This belt turns three driven tyres into one track on the left of a 1.4 t pump vehicle. The tyres stand 690 mm apart in line. The belt must hold them in to 590 mm diameter, so that their air tensions it. Up to 340 mm of width is free.

Measured from the belt's middle and its joint:
- Inner guides and outer backing plates (34 mm along the belt) clamp it with M8 screws at 61 and 127 mm to each side, at 44 stations. The stations and the joint divide the loop into 45 equal pitches.
- A hinged steel lacing closes the joint. On each side of it a 300 × 36 × 5 strip lies inside, centred 24 mm away, with 13 M5 screws in two staggered rows.
- A fabric carcass, 4 mm thick and 312 wide, takes the pull: 5.7 kN from the motors and 2 kN of tension.

It runs on wet concrete, gravel and mud, at 1.5 m/s. 80 a year.

Natural rubber grips wet concrete and stands cuts, so I press it round a mandrel with the fabric inside. The inner length is 4 × 690 + π × 590 = 4,614 mm, which makes a pitch of 102.5 mm.

The belt is 12 thick and 320 wide, with the fabric between 6 and 10 mm from the inner face. That leaves 4 mm of rubber at each edge. Small tabs at two places reach the edges and centre the fabric in the mould.

There are 45 cross lugs, 15 high and 10 wide at the tip. Each stands half a pitch from the nearest stations or the joint, clear of the backing plates. At the joint the inner face is cut back by 5 mm, so the lacing strips lie flush and stop 1 mm short of the fabric.

The 9 mm and 5.5 mm holes are drilled in a jig. Four 9 mm holes in a row leave 276 mm of fabric, ample for 7.7 kN.

CAD program (build123d, mm):

```python
"""Left track belt: x across from the belt's middle, y forward and z up from the middle tyre's centre. The joint is in the top run, at y = -290."""

import math
from functools import cache
from build123d import *

WHEELBASE = 690
TYRE_R = 295
BELT_T = 12
LUG_H = 15
BELT_W = 320
TRACK_LENGTH, TRACK_PITCHES = 4 * WHEELBASE + 2 * math.pi * TYRE_R, 45
TRACK_PITCH = TRACK_LENGTH / TRACK_PITCHES
SPLICE = {-1: 400, 1: -386}  # along the belt, forward from the top of the rear wheel
TRACK_BOLTS = (61, 127)
TRACK_HOLE = 9
PLY_Z = (6, 10)
PLY_W = BELT_W - 8
LACE_Y = 24
LACE_W = 36
LACE_T = 5
LACE_HOLE = 5.5
KNUCKLE_R = 4
LACE_HOLES = [(44 * k, 8) for k in range(-3, 4)] + [(44 * k + 22, -8) for k in range(-3, 3)]
CUT = Mode.SUBTRACT
SIDES = (-1, 1)


def outline(points, plane=Plane.XY, radius=0):
    """A closed polygon, its corners rounded if asked."""
    with BuildSketch(plane) as sketch:
        Polygon(*points, align=None)
        if radius:
            fillet(sketch.vertices(), radius)
    return sketch.sketch


def block(x, y, z, radius=0, mode=Mode.ADD):
    """A block between two x, two y and two z, its upright edges rounded if asked."""
    corners = [(x[0], y[0]), (x[1], y[0]), (x[1], y[1]), (x[0], y[1])]
    extrude(outline(corners, Plane.XY.offset(z[0]), radius), amount=z[1] - z[0], dir=(0, 0, 1), mode=mode)


def both(half):
    return (-half, half)


def on_belt(s):
    """A place on the belt's inner face, s forward from the top of the rear wheel: x across, z outward."""
    half, s = divmod(s % TRACK_LENGTH, TRACK_LENGTH / 2)
    run = min(s, 2 * WHEELBASE)
    return Rot(180 * half, 0, 0) * Pos(0, run - WHEELBASE, 0) * Rot(-math.degrees((s - run) / TYRE_R), 0, 0) * Pos(0, 0, TYRE_R)


def guide_stations(side):
    return [on_belt(SPLICE[side] + k * TRACK_PITCH) for k in range(1, TRACK_PITCHES)]


def lace_stations(side):
    on_wheel = SPLICE[side] % (TRACK_LENGTH / 2) > 2 * WHEELBASE
    reach = TYRE_R * math.atan(LACE_Y / (TYRE_R + BELT_T + KNUCKLE_R)) if on_wheel else LACE_Y
    return [on_belt(SPLICE[side] + s * reach) * Rot(0, 0, 90 - 90 * s) for s in SIDES]


def belt_holes(side):
    """The places of the holes, by their size."""
    return {TRACK_HOLE: [at * Pos(s * x, 0, 0) for at in guide_stations(side) for s in SIDES for x in TRACK_BOLTS], LACE_HOLE: [at * Pos(x, y, 0) for at in lace_stations(side) for x, y in LACE_HOLES]}


@cache
def belt_plies():  # EP 400/3: breaks at 125 kN, and stretches half a per cent under the three motors' 5.7 kN
    with BuildPart() as part:
        with BuildSketch(Plane.YZ):
            SlotCenterToCenter(2 * WHEELBASE, 2 * (TYRE_R + PLY_Z[1]))
            SlotCenterToCenter(2 * WHEELBASE, 2 * (TYRE_R + PLY_Z[0]), mode=CUT)
        extrude(amount=PLY_W / 2, both=True)
        for s in SIDES:  # tabs centre it in the mould
            block(both(BELT_W / 2), both(10), sorted(s * (TYRE_R + z) for z in PLY_Z))
    return part.part


def belt_body(side):
    with BuildPart() as part:
        with BuildSketch(Plane.YZ):
            SlotCenterToCenter(2 * WHEELBASE, 2 * (TYRE_R + BELT_T))
            for k in range(TRACK_PITCHES):
                at = on_belt(SPLICE[side] + (k + 0.5) * TRACK_PITCH)
                add(outline([tuple((at * Pos(0, y, BELT_T + z)).position)[1:] for y, z in ((9, -2), (5, LUG_H), (-5, LUG_H), (-9, -2))]))
            SlotCenterToCenter(2 * WHEELBASE, 2 * TYRE_R, mode=CUT)
            for at in lace_stations(side):  # the ends are skived for the lacing
                add(outline([tuple((at * Pos(0, y, z)).position)[1:] for y, z in ((-LACE_Y - 1, -3), (LACE_W / 2 + 1, -3), (LACE_W / 2 + 1, LACE_T), (-LACE_Y - 1, LACE_T))]), mode=CUT)
        extrude(amount=BELT_W / 2, both=True)
    return part.part


def punch_belt(side):
    for d, places in belt_holes(side).items():
        with Locations(*[at * Pos(0, 0, BELT_T / 2) for at in places]):
            Cylinder(d / 2, BELT_T + 4, mode=CUT)


def track_belt(side):  # its two ends butt under the lacing and are drawn as one
    with BuildPart() as part:
        add(belt_body(side))
        add(belt_plies(), mode=CUT)
        punch_belt(side)
    return part.part


@cache
def make_left_track_belt():
    return track_belt(-1)


result = make_left_track_belt()
```
